We need the long member of a robot's leg, to serve as both thigh and shank: four a year.

Distances run down from the upper joint's axis. The next joint of a thigh is at 295 mm. A wheel of 76 mm diameter turns about each joint, partly or wholly in the leg's own plane, and the member must stay clear of it. Side plates are bolted on at both ends, located by 6 mm dowels round their screws: at 58 and 71 mm on a thigh, 49 and 71 mm on a shank, and 224 and 246 mm on both. Square plugs of 20.8 mm inside the ends take the screws. A cross bar is held from front to back by two M3 bolts: 8 mm off centre at 121 mm on a thigh, 6 mm off centre at 64.5 mm on a shank.

At full knee bend a rope crosses the middle of the thigh's lower front edge. Bending reaches 32 N m fore and aft. Low weight matters, and cables will be tied along it.

Both links can share one tube if it carries both sets of holes. It runs from 43 to 252 mm, which keeps each end 5 mm clear of a wheel of 38 mm radius.

I start from 1 inch square tube in 6063-T6 and face all four sides to 25 mm, which leaves 1.9 mm walls and a 21.2 mm bore for the plugs.

Ten 11 mm holes in every side, 14 mm apart, save weight. Across a row of them the second moment is about 9,710 mm⁴, so 32 N m gives 32,000 × 12.5 / 9,710 = 41 MPa, well below yield. Pairs of 3.2 mm holes between them take cable ties and the thigh's bar bolts.

The dowel holes are reamed through both walls at once, so that the plates on the two sides line up. A notch 7.7 mm wide and 3 mm deep in the lower front edge lets the rope pass.

CAD program (build123d, mm):

```python
"""Leg tube. Thighs and shanks share it; its origin is the link's upper joint."""

from build123d import *

THIGH = 295
CLEAR = {3: 3.2, 4: 4.3, 5: 5.3, 6: 6.4}
TUBE = 25
TUBE_STOCK = (25.4, 2.1)  # 1 in tube and its wall; all four sides are faced
TUBE_BORE = TUBE_STOCK[0] - 2 * TUBE_STOCK[1]
TUBE_START = 43
TUBE_END = THIGH - TUBE_START
LIGHT_D = 11
LIGHT_PITCH = 14
LIGHT_AT = [86 + k * LIGHT_PITCH for k in range(10)]
SMALL_AT = [a + LIGHT_PITCH / 2 for a in LIGHT_AT[:-1]]
SMALL_OFF = 8
PLUG_HOLES = (6, 15, 28)  # from the tube's end
PLUG_BOLT = (6, 21.5)  # to each side, and from the tube's end
KNEE_SCREWS = [TUBE_START + h for h in PLUG_HOLES[::2]]  # from the knee, up and down
LOW_SCREWS = [THIGH - k for k in KNEE_SCREWS]
DOWEL_HOLE = (6, 2.5)  # reamed: diameter, depth in a side plate; right through the tube
ROPE_NOTCH = (8, 3)  # cutter's diameter and depth of cut, where the shank's rope passes the thigh's end at full bend
BOTTOM = (Align.CENTER, Align.CENTER, Align.MIN)
Y = (0, 1, 0)


def hole(mouths, way, d, depth, lead=0):
    """Plain holes from their mouths along way, with a lead-in."""
    with Locations(*(Plane(origin=m, z_dir=way) for m in mouths)):
        Cylinder(d / 2, depth, align=BOTTOM, mode=Mode.SUBTRACT)
        if lead:
            Cone(d / 2 + lead, d / 2, lead, align=BOTTOM, mode=Mode.SUBTRACT)


DOWELS_AT = [TUBE_START + h for h in PLUG_HOLES] + LOW_SCREWS
ROPE_NOTCH_AT = TUBE_END + ROPE_NOTCH[0] / 2 - ROPE_NOTCH[1]


def tube_holes():
    """Holes (across, along, d) in the tube's side faces, and in its front and back."""
    every = [(0, a, LIGHT_D) for a in LIGHT_AT] + [(c, a, CLEAR[3]) for a in SMALL_AT for c in (-SMALL_OFF, SMALL_OFF)]
    sides = [(0, a, DOWEL_HOLE[0]) for a in DOWELS_AT]
    front = [(c, TUBE_START + PLUG_BOLT[1], CLEAR[3]) for c in (-PLUG_BOLT[0], PLUG_BOLT[0])]
    return every + sides, every + front


sides, front = tube_holes()
with BuildPart() as tube:
    with BuildSketch(Plane.XY.offset(-TUBE_END)):
        Rectangle(TUBE, TUBE)
        Rectangle(TUBE_BORE, TUBE_BORE, mode=Mode.SUBTRACT)
    extrude(amount=TUBE_END - TUBE_START)
    for plane, holes in ((Plane.YZ, sides), (Plane.XZ, front)):
        with BuildSketch(plane):
            for across, along, d in holes:
                with Locations((across, -along)):
                    Circle(d / 2)
        extrude(amount=TUBE, both=True, mode=Mode.SUBTRACT)
    hole([(0, 0, -ROPE_NOTCH_AT)], Y, ROPE_NOTCH[0], TUBE)

result = tube.part
```
